Staff lift the spit off its drive by hand. This part is the spit's foot: it sits on the drive, turns with it, and carries the meat plate. 150 a year.

Heights are from the centres of three 12 mm drive balls, which lie in a row at -16, 0 and +16 mm.

- The drive's round head is 49 mm in diameter, and its retaining disc ends at +3. A 54 mm flange lies at -10.
- Two screw heads, 5.7 mm across, reach +4.7. They stand 16 mm from the axis, at right angles to the balls.
- The meat plate rests at +97. A sleeve under it, 52 mm in bore, reaches down to +68.
- A 12 mm square bar is welded in from above, with its end at +68.

The load is 1,290 N downward with 7 N m of torque. Expect hot fat and daily washing.

Everything but the drive groove and two off-centre pockets is round about the axis, so I turn the cup from stainless 304 bar and mill the groove and pockets afterwards.

The socket's bore is 49.4 mm over the 49 mm head. It flares to 54 mm at the mouth, so the spit finds its place when lowered. The roof lies at +3.5, just above the retaining disc. A 12 mm round-bottomed groove takes the top 2.5 mm of each ball, with 2 mm of spare length at each end. Its sloping flanks push the cup up by 7 / 0.016 x 0.72 = 315 N, well below the 1,290 N that holds it down under a full cone. As the meat is cut away, the torque shrinks with its radius: at 60 mm the knife's 30 N makes 1.8 N m and lifts by 1.8 / 0.016 x 0.72 = 81 N, against about 85 N of bare spit and plate and 80 N of meat. Two 10 mm pockets clear the screw heads.

Outside, 58 mm steps to 51.6 mm for the plate's sleeve. The step is 0.5 mm below the sleeve, so the plate rests on the top face. A 17 mm blind hole just takes the square bar, whose diagonal is 16.97 mm.

CAD program (CadQuery, mm):

```python
"""Spit cup. The balls' centres, from which the brief counts heights, lie at z = 203."""

import cadquery as cq

PLATE_Z = 300
CUP_D = 58
CUP_Z = 194
CUP_ROOF = 206.5
BAR_Z0 = 271
BALL_D = 12
BALL_Z = 203
BALL_R = 16
COLLAR_Z = 271
COLLAR_BORE = 52


def turned(profile):
    """A solid of revolution through the corners (diameter, level)."""
    return (
        cq.Workplane("XZ")
        .polyline([(d / 2, level) for d, level in profile])
        .close()
        .revolve(360, (0, 0, 0), (0, 1, 0))
    )


CAP_SCREWS = [(0, y) for y in (-BALL_R, BALL_R)]
GROOVE_HALF, SCREW_RELIEF = BALL_R + 2, (10, 2)
SPIT_CUP = [(54, CUP_Z), (CUP_D, CUP_Z), (CUP_D, COLLAR_Z - 0.5), (COLLAR_BORE - 0.4, COLLAR_Z - 0.5), (COLLAR_BORE - 0.4, PLATE_Z - 1), (COLLAR_BORE - 2.4, PLATE_Z),
            (17, PLATE_Z), (17, BAR_Z0), (0, BAR_Z0), (0, CUP_ROOF), (49.4, CUP_ROOF), (49.4, CUP_Z + 4)]

groove_ends = (
    cq.Workplane("XY", origin=(0, 0, BALL_Z))
    .pushPoints([(x, 0) for x in (-GROOVE_HALF, GROOVE_HALF)])
    .sphere(BALL_D / 2)
)
# the groove that the balls drive
groove = (
    cq.Workplane("YZ", origin=(-GROOVE_HALF, 0, BALL_Z))
    .circle(BALL_D / 2)
    .extrude(2 * GROOVE_HALF)
)
screw_reliefs = (
    cq.Workplane("XY", origin=(0, 0, CUP_ROOF))
    .pushPoints(CAP_SCREWS)
    .circle(SCREW_RELIEF[0] / 2)
    .extrude(SCREW_RELIEF[1])
)

result = turned(SPIT_CUP).cut(groove_ends).cut(groove).cut(screw_reliefs)
```
